Design the stationary friction face of a spring-applied brake in a servo motor.

- Friction disc: its lining, 90 to 118 mm across, presses on this part with 1,180 N and drags with 21 N m when shut. The face must be flat and square to the shaft.
- Support: three posts, with 10 mm shims on their ends, on a 131 mm circle, 120° apart. M5 screws come through from the side away from the disc.
- The brake's other parts are 142 mm across, in a housing of about 145 mm.
- A stationary bearing hub, 72 mm across, reaches to 2.9 mm from the friction face.
- Other ribs behind the part lie 6.4 mm from that face. Each screw stands midway between two of them, where the wall behind lies 10.9 mm from the face.
- 6,000 a year; dry, up to about 100 °C.

A flat ring with three holes calls for blanking. S235 strip, 5 mm thick, is blanked, drilled in a jig and ground on both faces to 4.8 mm. That leaves 1.6 mm to the ribs behind.

The bore is 84 mm, because the bearing hub reaches into the plate's plane; it clears the hub by 6 mm and stays inside the lining's 90 mm. The outside is 142 mm, like the rest of the brake, and leaves metal around the screws.

Each screw holds a third of the load (392 N), which presses further in: the 120° of lining around a screw has its centre of pressure 43 mm from the axis, and the screw stands at 65.5 mm. The ring therefore bends most midway between two screws, with 392 × (65.5 − 43) / (2 × sin 60°) = 5,100 N mm. On its full width of 29 mm that is about 46 MPa, low for this steel. Beside a hole, where 23.5 mm of width is left, the moment is less than half as large.

The holes are 5.5 mm for M5. The screws' heads, 5 mm high, stand between the ribs and clear the wall behind by 1.1 mm.

The part in FreeCAD (millimetres):

```python
"""Fixed plate."""

import math
import FreeCAD as App
import Part
from FreeCAD import Vector

BRAKE_D = 142
SPACER_PCD = 131
FIXED_PLATE_T = 4.8
FIXED_PLATE_BORE = 84
CLEARANCE = {3: 3.4, 4: 4.5, 5: 5.5}


def polar(radius, angle):
    return radius * math.cos(math.radians(angle)), radius * math.sin(math.radians(angle))


SPACER_ANGLES = (90, 210, 330)
SPACERS = [polar(SPACER_PCD / 2, a) for a in SPACER_ANGLES]

plate = Part.makeCylinder(BRAKE_D / 2, FIXED_PLATE_T)
bore = Part.makeCylinder(FIXED_PLATE_BORE / 2, FIXED_PLATE_T + 2, Vector(0, 0, -1))
holes = [
    Part.makeCylinder(CLEARANCE[5] / 2, FIXED_PLATE_T + 2, Vector(x, y, -1))
    for x, y in SPACERS
]
plate = plate.cut([bore] + holes)

result = plate
Part.show(result)
```
